A packing robot hangs from two beams that cross the top of its frame. This rail is the rear side of the top ring and carries one end of both beams. Measure from the ring's right outer corner.

- The ring is 1,750 x 1,300 mm outside and rests on 100 mm square posts at its corners. The adjoining side rails are 100 mm square.
- The beams meet the inner face at 615 and 925 mm. They bring up to 5 kN each, one up while the other pulls down, plus 1.5 kN of weight together.
- A king post supports the underside at 770 mm.
- A panel below needs M5 threads at 315, 875 and 1,435 mm, 15 mm in from the outer face.
- The roof sheet needs M5 threads in the top at 200, 650, 1,100 and 1,550 mm, 84 mm in.
- No open ends where dirt can collect.
- Yearly need: 40.

Open tube ends are ruled out, so the ring's corners are mitred rather than butted and capped. The rail is 100 x 100 x 6 mm S235 tube, 1,650 mm on its centreline, with a 45 degree cut at each end. That makes its outer face 1,750 mm long and its inner face 1,550.

Even without the king post, the beams' couple and weight give about 1.2 kN m, or 19 MPa. The post then mainly adds stiffness, which the robot's accuracy needs.

Three M5 holes go into the underside and four into the top. A 6 mm wall holds these threads directly, so nothing has to be reached inside the closed ring. Saw, drill jig and tap are enough for this part; it is powder coated after welding.

The model, in CadQuery:

```python
"""Top rail rear.

x runs along the rail from the centreline of the right side rail, 50 mm in from the ring's right outer corner: add 50 for the brief's measures. z is up.
"""

import cadquery as cq

WIDTH = 1750
TUBE = 100
WALL = 6
TUBE_R = 8
PANEL_SCREW_IN = 15
PANEL_SCREWS = (-560, 0, 560)
ROOF_SCREW_IN = 84
ROOF_SCREWS = (-675, -225, 225, 675)


def bar(size, r):
    """Square bar with rounded corners, overlong at both ends for the mitres."""
    return (
        cq.Workplane("YZ", origin=(-TUBE, 0, 0))
        .rect(size, size)
        .extrude(WIDTH + TUBE)
        .edges("|X")
        .fillet(r)
    )


def long_top_rail():
    """The outer face is at -y."""
    length = WIDTH - TUBE
    middle = length / 2

    # 45 degree mitres, longest at the outer face
    mitred = (
        cq.Workplane("XY")
        .polyline([(-TUBE, -TUBE), (length + TUBE, -TUBE), (length - TUBE, TUBE), (TUBE, TUBE)])
        .close()
        .extrude(TUBE, both=True)
    )
    rail = bar(TUBE, TUBE_R).cut(bar(TUBE - 2 * WALL, TUBE_R - WALL)).intersect(mitred)

    panel_holes = (
        cq.Workplane("XY", origin=(middle, 0, -TUBE / 2))
        .pushPoints([(x, PANEL_SCREW_IN - TUBE / 2) for x in PANEL_SCREWS])
        .circle(5 / 2)
        .extrude(WALL)
    )
    roof_holes = (
        cq.Workplane("XY", origin=(middle, 0, TUBE / 2))
        .pushPoints([(x, ROOF_SCREW_IN - TUBE / 2) for x in ROOF_SCREWS])
        .circle(5 / 2)
        .extrude(-WALL)
    )
    return rail.cut(panel_holes).cut(roof_holes)


result = long_top_rail()
```
